The front corners of a robot's plastic deck need something to screw down to. At each corner there's an upright 4 mm aluminium plate with one M4 clearance hole; take its outer face as datum. The hole's axis is 5 mm below the deck's underside. The deck is 4 mm thick, and its M4 hole is 26 mm out from the datum, directly above that axis. A side wall stands at 34 mm.

Someone will pick the robot up by its deck, so count on 40 N upward at the deck screw. A shove on the deck adds 50 N along the axis of the plate's hole. Two a year, the same piece left and right.

A short cantilever does it: 10 mm square bar of 6061, 33 mm long, which stops 1 mm before the side wall. With the hole's axis 5 mm under the deck, the bar's top face lies flat against the deck, and that keeps it from turning on its single screw.

The end at the plate has an M4 thread 12 mm deep. Lifting gives 40 N x 26 mm = 1.04 N m there, and the bar pries on its edge 5 mm from the screw, so the screw sees about 210 N. With the 50 N shove that makes about 260 N, far below what a tightened M4 holds.

The deck's thread goes right through at 26 mm. Since it is open at both faces, either can go up, and turned end for end the same block serves left and right. It's sawn, drilled, tapped and tumbled.

The model, in CadQuery:

```python
"""Corner block, drawn on end: z = 0 is the plate's outer face, z runs out toward the side wall, and the deck lies on the +y face."""

import math
import cadquery as cq

M4 = 4
M4_CORE = 3.3
TAP_DEPTH = 12
TAP_RUN_OUT = 3
PLATE_T = 4
CORNER = 10
CORNER_L = 33
CORNER_Y = 145
INTAKE_Y = 115  # inside of the upright plate; like CORNER_Y, measured from the robot's middle
INTAKE_OUT_Y = INTAKE_Y + PLATE_T


def tapped_hole(depth):
    """M4, with the tap drill's run-out and point."""
    end = depth + TAP_RUN_OUT
    return (
        cq.Workplane("XZ")
        .polyline([(0, 0), (M4 / 2, 0), (M4 / 2, depth), (M4_CORE / 2, depth), (M4_CORE / 2, end),
                   (0, end + M4_CORE / 2 / math.tan(math.radians(59)))])
        .close()
        .revolve(360, (0, 0), (0, 1))
    )


def make_corner_block():
    return (
        cq.Workplane("XY")
        .box(CORNER, CORNER, CORNER_L, centered=(True, True, False))
        .cut(tapped_hole(TAP_DEPTH))
        .faces(">Y")
        .workplane(origin=(0, 0, CORNER_Y - INTAKE_OUT_Y))
        .hole(M4)
    )


result = make_corner_block()
```
